- Covers the tip of a live 6 mm pin so that a 12 mm test finger can't touch its metal.
- Datum: the pin's end face. The pin has a 3 mm hole, 7.2 mm deep, with a 3.6 mm recess from 5.4 to 6.7 mm down.
- The pin stands in a socket's 14.2 mm bore, whose mouth lies 4.8 mm beyond the end face. The cap should stay inside the mouth.
- A mating contact with an opening of 5.75 mm between sprung fingers slides over the cap first, then over the pin.
- Fitted once, by a push, and never removed.
- Insulating, V-0.
- 50,000 a year.

The cap has to go in by a push and stay, so it is a snap fit, moulded in unfilled PA6, V-0, which bends further than a glass-filled grade.

The head is 5.8 mm across, just under the pin, so that it can't snag the fingers. It is 3.8 mm long and tapers to 4 mm, which leads the contact on and keeps the tip 1 mm inside the mouth.

The stem is 2.88 mm thick and split by a 1 mm slit over its whole 6.8 mm. Its barbs are 3.6 mm across and catch behind the ledge with 0.2 mm of play. Flats on the barbs let them pass the round hole when closed. Each leg is 0.94 mm thick and bends about 0.4 mm over 5.6 mm. Its section is a segment of a circle, whose round side lies 0.55 mm from the neutral axis: 3 x 0.55 x 0.4 / 5.6² = 2.1% strain, once.

The mould draws along the slit, so the barbs need no slide.

CAD program (OpenSCAD, mm):

```openscad
// Touch cap.

$fn = 96;

PIN_D = 6;
CAP_L = 3.8;
STEM_HOLE = 3;
STEM_L = 5.4;
BARB_D = 3.6;
BARB_L = 1.3;

stem = STEM_HOLE / 2 - 0.06;
barb = -STEM_L - 0.2;
end = barb - BARB_L + 0.1;
eps = 0.001;

// Turned about the x axis; points are [radius, x]
module body() {
    rotate([0, 90, 0])
        rotate_extrude()
            polygon([
                [0, end],
                [0, CAP_L],
                [2, CAP_L - 0.1],
                [PIN_D / 2 - 0.1, CAP_L / 2],
                [PIN_D / 2 - 0.1, 0],
                [stem, 0],
                [stem, barb],
                [BARB_D / 2, barb],
                [BARB_D / 2, barb - 0.3],
                [stem - 0.1, end]
            ]);
}

module slot(width) {
    linear_extrude(2 * BARB_D, center = true)
        hull()
            for (x = [2 * end + width / 2, -width / 2])
                translate([x, 0])
                    circle(d = width);
}

difference() {
    body();

    // split stem
    slot(1);

    // flats let the closed barbs pass
    for (z = [-STEM_HOLE / 2, STEM_HOLE / 2])
        translate([barb - BARB_L, -BARB_D / 2, z - 0.5])
            cube([BARB_L + eps, BARB_D, 1]);
}
```
